- Fixed, replaceable nut that takes the clamping force of a bench vise.
- Datum: the nut's front face, and the floor it stands on.
- Screw: Tr16 x 4, right hand, axis 31 mm above the floor. It runs right through and out behind. At full opening its tip is 30.5 mm behind the front face.
- A slide passes over the nut. Its channel is 32 mm wide, with a round top of 16 mm radius about the screw's axis.
- The floor is 25 mm thick and ends 82 mm behind the front face. M12 x 45 bolts come up through 13 mm holes, 43 and 68 mm behind that face.
- The screw pulls forwards with 13.9 kN, up to 19 kN when freshly greased.
- Greased, slow hand use; 4,000 a year.

The pull acts 31 mm above the floor and tries to tip the nut over its front edge. A foot reaching 82 mm back puts both bolts well behind that edge, and its heel ends flush with the floor, which helps in lining up the holes.

The foot is 24 mm wide and 20 mm thick. That gives each M12 bolt 20 mm of thread and leaves 3 mm under the screw. The barrel is 27 mm across, 2.5 mm clear in the channel, with over 5 mm of wall outside the thread.

It is 32 mm long. Wide open, about six full turns still engage, and 13.9 kN presses on them with about 25 MPa. Ductile iron carries this and runs well on greased steel.

The nut is sand cast. Its foot is milled, drilled and tapped, and then the barrel is bored and threaded. Both mouths are chamfered to 18 mm.

CAD program (CadQuery, mm):

```python
"""Main nut."""

from math import radians, tan
import cadquery as cq

DRAFT, STOCK = 1, 2
CORNER_R = 3
FLOOR = 44
SHELF_X0 = -42
AXIS_Z = 75
PITCH = 4
FLANK_ANGLE = 30
NUT_BORE = 12
NUT_ROOT = 16.5
GROOVE_TIP = 1.45
NUT_X, NUT_L, NUT_D, NUT_MOUTH = 40, 32, 27, 18
NUT_FOOT_L, NUT_FOOT_W, NUT_FOOT_T = NUT_X - SHELF_X0, 24, 20  # its heel is flush with the floor's rear end
NUT_BOLT_D = 12
NUT_BOLT_HOLE = 13
NUT_BOLT_X = (-3, -28)


def corners(x0, x1, z0, z1):
    return [(x0, z0), (x1, z0), (x1, z1), (x0, z1)]


def drafted(side, y):
    """A side outline drawn out to -y and y with draft from the parting plane."""
    return side.extrude(y, taper=DRAFT).mirror("XZ", union=True)


def thread_grooves(root_d, open_d, start, turns):
    """The turns of a trapezoidal groove about z, from its root out to open_d."""
    wide = GROOVE_TIP + abs(open_d - root_d) * tan(radians(FLANK_ANGLE / 2))
    path = cq.Wire.makeHelix(PITCH, PITCH, root_d / 2)
    turn = (
        cq.Workplane("XZ")
        .polyline([(root_d / 2, -GROOVE_TIP / 2), (open_d / 2, -wide / 2), (open_d / 2, wide / 2), (root_d / 2, GROOVE_TIP / 2)])
        .close()
        .sweep(path, isFrenet=True)
        .val()
    )
    return cq.Workplane().newObject([turn.moved(cq.Location((0, 0, start + k * PITCH))) for k in range(turns)])


def cast_main_nut():
    """The nut with stock under its foot; the middle of its front face is the origin."""
    low, top = FLOOR - AXIS_Z - STOCK, FLOOR - AXIS_Z + NUT_FOOT_T
    block = drafted(cq.Workplane("XZ").polyline(corners(-NUT_L, STOCK, -NUT_D, NUT_D)).close(), NUT_D)
    barrel = cq.Workplane("YZ").circle(NUT_D / 2).extrude(-1.5 * NUT_L).intersect(block)
    foot = (
        cq.Workplane("XZ")
        .moveTo(-1, low)
        .lineTo(-1, 0)
        .lineTo(1 - NUT_L, 0)
        .lineTo(1 - NUT_L, top + CORNER_R)
        .tangentArcPoint((-CORNER_R, -CORNER_R))
        .lineTo(-NUT_FOOT_L + CORNER_R, top)
        .tangentArcPoint((-CORNER_R, -CORNER_R))
        .lineTo(-NUT_FOOT_L, low)
        .close()
    )
    return barrel.union(drafted(foot, NUT_FOOT_W / 2))


sole = FLOOR - AXIS_Z
nut = cast_main_nut().cut(
    cq.Workplane("XY", origin=(0, 0, sole)).rect(3 * NUT_FOOT_L, 2 * NUT_D).extrude(-5)
)

underside = cq.Workplane(cq.Plane((-NUT_X, 0, sole), (1, 0, 0), (0, 0, -1)))
nut = (
    nut.copyWorkplane(underside)
    .pushPoints([(x, 0) for x in NUT_BOLT_X])
    .cskHole(NUT_BOLT_D, NUT_BOLT_HOLE, 90)
)

mouth = (NUT_MOUTH - NUT_BORE) / 2
bore = (
    cq.Workplane("XY")
    .polyline([
        (0, 0),
        (0, NUT_MOUTH / 2),
        (-mouth, NUT_BORE / 2),
        (mouth - NUT_L, NUT_BORE / 2),
        (-NUT_L, NUT_MOUTH / 2),
        (-NUT_L, 0),
    ])
    .close()
    .revolve(360, (0, 0, 0), (1, 0, 0))
)
grooves = thread_grooves(NUT_ROOT, NUT_BORE - 1, -NUT_L - PITCH, NUT_L // PITCH + 2)
nut = nut.cut(bore).cut(grooves.rotate((0, 0, 0), (0, 1, 0), 90))

result = nut
```
